This stem turns the disc of a DN80 butterfly valve through 90°. Heights are above the pipe axis.

- Bushes: 12 mm bore from −63 to −48, 14 mm from 48 to 63, 16 mm from 135 to 150. Entry is from above, before the 16 mm bush is pressed in; the bore ends at −68.
- Disc hub, −39.6 to 39.6: 12.08 mm square hole up to −14, 14.1 mm round bore above.
- Rubber liner: grips the stem from the hub's ends to ±46.5.
- Neck: 16.2 mm bore from 63.4 to 135, sealed by two 13 × 2 O-rings.
- Retaining ring: 14.3 mm hole, underside at 151.
- Drive: 11.1 mm square socket from 158 to 169.5, corners cut at 14.2 mm. Room ends at 175.

A stuck disc takes 65 Nm. At 10 bar the disc pushes sideways with 5,000 N, and a leaking liner lifts the stem with 206 N. It normally stays dry. Yearly: 6,000.

The stem must carry 65 Nm and 5,000 N and go in from above. Its diameters therefore fall from 16 to 14 to 12 mm toward the tip, so each journal passes the wider bores above its own.

It is turned from 420 stainless bar, bought hardened and tempered to 600 MPa proof stress, and both squares are milled. No heat treatment follows that could warp it.

The 11 mm top square sees 65,000 / (0.208 × 11³) = 235 MPa in shear, against about 350 at yield. Half the disc's load bends the 12 mm end between hub and bush: 2,500 N × 15.9 mm / 168 mm³ = 237 MPa.

The 12 mm lower square starts inside the hub, so the stem is round where the liner grips it. Two grooves with 13 mm roots squeeze the O-rings to 1.6 mm, or by 20%. At 151 mm a shoulder meets the retaining ring if pressure lifts the stem.

CAD program (OpenSCAD, mm):

```openscad
// Stem.

$fn = 96;

TOP = 155;
BUSH_L = 15;
BUSH_Z = 48;
TOP_BUSH_Z = 135;
CLIP_FLOOR = 151;
HUB_Z = 39.6;
STEM_D = 16;
JOURNAL_D = 14;
TIP_D = 12;
RUN = 0.04;
DRIVE = 12;
DRIVE_Z = -14;
STEM_END = -64;
STEM_STEP = BUSH_Z + BUSH_L + 0.5;
// ISO 5211 stem square: flats, height over the flange, length
SQUARE = 11;
SQUARE_H = 15;
SQUARE_L = 12;
STEM_GROOVES = [[13, 121.6, 124.3], [13, 128.6, 131.3]];  // grooves: root diameter, from, to
eps = 0.01;

module tube(inner, outer, z0, z1) {
    rotate_extrude()
        translate([inner / 2, z0])
            square([(outer - inner) / 2, z1 - z0]);
}

// (r, z) from the tip up.
module stem_profile() {
    tip = (TIP_D - RUN) / 2;
    journal = (JOURNAL_D - RUN) / 2;
    land = STEM_D / 2;
    top = STEM_D / 2 - RUN;
    polygon([
        [0, STEM_END],
        [tip - 0.6, STEM_END],
        [tip, STEM_END + 1.5],
        [tip, 1 - HUB_Z],
        [journal, 3 - HUB_Z],
        [journal, STEM_STEP],
        [land - 0.3, STEM_STEP],
        [land, STEM_STEP + 0.3],
        [land, TOP_BUSH_Z - 2],
        [top, TOP_BUSH_Z - 1],
        [top, CLIP_FLOOR - 0.4],
        [top - 0.2, CLIP_FLOOR],
        [journal, CLIP_FLOOR],
        [journal, TOP + SQUARE_H - 0.8],
        [journal - 0.8, TOP + SQUARE_H],
        [0, TOP + SQUARE_H]
    ]);
}

// Everything around a square of the given flats, from z0 to z1.
module around_square(flats, z0, z1) {
    translate([0, 0, z0])
        linear_extrude(height = z1 - z0)
            difference() {
                circle(r = STEM_D);
                square(flats, center = true);
            }
}

difference() {
    rotate_extrude() stem_profile();
    for (g = STEM_GROOVES)
        tube(g[0], 2 * STEM_D, g[1], g[2]);
    around_square(DRIVE, -HUB_Z, DRIVE_Z);
    around_square(SQUARE - RUN, TOP + SQUARE_H - SQUARE_L, TOP + SQUARE_H + eps);
}
```
